The driver of our tow tractor leans against a foam back pad, which needs a stiff backing that can be unscrewed. The pad is glued to its front. The pad's back is 480 mm wide; it begins 945 mm above the floor, its sides rise to about 1,222 and its rounded peak reaches 1,293. The backing must not show round the edge.

Behind it is a steel panel 6.35 mm thick. At 165 mm each side of the centre it has three 9.5 mm holes, at 985, 1,011 and 1,037 mm, and above them a 10 mm wide slot from 1,058 to 1,164. M8 screws come through from the rear, and the pad should be adjustable to all three heights. Allow for 600 N from the driver's back. Low weight helps whoever fits it. 200 a year.

I choose a flat plate of 9.5 mm 6061-T6, laser-cut, tapped and anodised. It weighs about 3.5 kg; the same plate in steel would weigh over 10.

The thickness comes from the threads. An M8 x 16 screw passes a 1.6 mm washer and the 6.35 mm panel, which leaves 8 mm in the board. It can't come out at the front and press into the foam, and no loose nuts are needed behind the pad.

Four threads sit 165 mm each side of the centre, at 1,011 and 1,105 mm in the middle position. When the lower pair moves to the hole above or below, the upper pair goes to 1,131 or 1,079, still inside the slot.

The outline follows the pad, 12 mm inside its sides and 14 mm under its peak, so foam covers the whole edge. The corners are rounded to 30 mm below and 40 above.

The part in CadQuery (millimetres):

```python
"""Pad board."""

import cadquery as cq

T10 = 9.53
PAD_X = 165
PAD_SCREWS = (1011, 1105)
PAD_FOOT = 945
PAD_ROWS = [(0, 0, 1318), (13, 2, 1306), (35, 9, 1266), (53, 22, 1228), (61, 42, 1196)]  # depth, inset, peak of the top edge
PAD_HALF = 240
SIDES = (1, -1)


def both(points):
    """The right half of an outline, and back along the left half."""
    return [*points, *[(-p[0], *p[1:]) for p in reversed(points) if p[0]]]


def pad_outline(inset, peak):
    half = PAD_HALF - inset
    return both([(half, PAD_FOOT + 0.7 * inset), (half, peak - 0.4 * half), (0, peak)])


board = (
    cq.Workplane("XZ")
    .polyline(pad_outline(12, PAD_ROWS[0][2] - 14))
    .close()
    .extrude(-T10)
)
board = board.edges("|Y and (not <Z) and (not >Z)").fillet(40)  # shoulders
board = board.edges("|Y and <Z").fillet(30)  # foot
board = board.edges("|Y and >Z").fillet(330)  # peak

screw_holes = (
    cq.Workplane("XZ")
    .pushPoints([(side * PAD_X, z) for side in SIDES for z in PAD_SCREWS])
    .circle(8 / 2)
    .extrude(-T10)
)

result = board.cut(screw_holes)
```
